Design the end piece that lets a belt roller turn on a fixed axle. It is pressed into an aluminium tube, 30 mm outside, bored 27 mm in diameter and 12 mm deep from its end face. It holds a 6900 ball bearing (10 x 22 x 6 mm), whose outer face lies 3 mm beyond the tube's end. The axle is 12 mm thick inside the roller, up to 4 mm short of the tube's end. A 0.5 mm belt runs on the roller's 31 mm rubber surface and must not creep off sideways. The bearing carries about 30 N at 6 rpm; 200 pieces are needed a year.

The piece has three jobs on one axis: grip the tube, seat the bearing and stop the belt's edge. I turn it from 6061-T6 bar.

The spigot is 27.05 mm, a 0.05 mm press in the tube, and 11 mm long, so it can't bottom in the 12 mm bore. A tapered nose starts it. The flange is 3 mm thick and 33.5 mm in diameter. The belt's outer face runs at 32 mm, so the flange stands 0.75 mm above it all round.

The bearing seat is 21.99 mm and 6 mm deep from the flange's face, which puts the bearing flush. Half of it lies within the flange, outside the tube's squeeze. Behind it an 18 mm through bore leaves a 2 mm shoulder for the outer ring only, and clears the 12 mm axle by 3 mm all round. With 30 N at 6 rpm, a light press is enough.

CAD program (CadQuery, mm):

```python
"""Idler plug."""

import cadquery as cq

LEAD_IN = 0.4  # chamfer at the mouth of a seat
TUBE_SEAT = 27
PLUG_D, PLUG_LENGTH, FLANGE_D, FLANGE_T = TUBE_SEAT + 0.05, 11, 33.5, 3
PLUG_RELIEF = 18
IDLER_BEARING = (10, 22, 6)
IDLER_SEAT = IDLER_BEARING[1] - 0.01

PLUG_OUTLINE = [(PLUG_D / 2 - 0.5, -PLUG_LENGTH), (PLUG_D / 2, 1 - PLUG_LENGTH), (PLUG_D / 2, 0), (FLANGE_D / 2, 0), (FLANGE_D / 2, FLANGE_T)]

result = (
    cq.Workplane("XZ")
    .polyline([(0, -PLUG_LENGTH), *PLUG_OUTLINE, (0, FLANGE_T)])
    .close()
    .revolve(360, (0, 0, 0), (0, 1, 0))
    .faces(">Z")
    .workplane(origin=(0, 0, FLANGE_T))
    .cboreHole(PLUG_RELIEF, IDLER_SEAT, IDLER_BEARING[2])  # seat for a 6900 bearing
    .faces(">Z")
    .edges(cq.selectors.RadiusNthSelector(0))
    .chamfer(LEAD_IN)
)
```
